One fan serves both a sweeping intake and a mower's chute. A door inside the duct decides which is open: upright it shuts the chute's port, laid back it shuts the duct.

Measure from the axis of the door's shaft, which lies across the duct.

- Duct: 306 mm wide inside; front wall 10.3 mm ahead of the axis, rear wall 61.7 mm behind it.
- Port in the front wall: 297 mm wide, from 2 to 114 mm above the axis.
- Shaft: 10 mm round, with clearance holes for three M4 screws at 0 and ±110 mm. The door lies on its front side.
- Swing: from 1 degree forward of upright, 33.5 degrees rearward.
- Air load: up to 2,000 Pa. Grit and wet grass stream past.
- 1,000 a year.

One edge has to close against two walls, so the length follows from the duct. At 122 mm above the axis the door laps the port's top by 8 mm. Swung back, its tip comes within about 0.4 mm of the rear wall. It is 303 mm wide, which leaves 1.5 mm a side for grit to pass without jamming it.

A flat plate is enough: laser-cut S235, powder coated with its threads masked. The air's moment is 2,000 x 0.303 x 0.122² / 2 = 4.5 N m, and in 3 mm steel that is only about 10 MPa. The thickness comes from the fixing: 3 mm gives four turns of M4 thread, so the screws come through the shaft from behind and no nuts stand in the airstream.

The plate runs 6 mm below the axis, which leaves 4 mm of steel under the threaded holes. Corners are rounded to 2 mm.

CAD program (FreeCAD, mm):

```python
"""Intake flap. x runs along the shaft, y up the door and z forward; z = 0 is the face that lies on the shaft, 5 mm ahead of its axis."""

import FreeCAD as App
import Part
from FreeCAD import Vector

FLAP_X = 151.5
FLAP_L = 122
FLAP_T = 3
FLAP_SCREWS_X = (-110, 0, 110)

plate = Part.makeBox(2 * FLAP_X, FLAP_L + 6, FLAP_T, Vector(-FLAP_X, -6, 0))
plate = plate.makeFillet(2, [e for e in plate.Edges if e.BoundBox.ZLength > FLAP_T / 2])
holes = [Part.makeCylinder(4 / 2, FLAP_T + 2, Vector(x, 0, -1)) for x in FLAP_SCREWS_X]

result = plate.cut(holes)
Part.show(result)
```
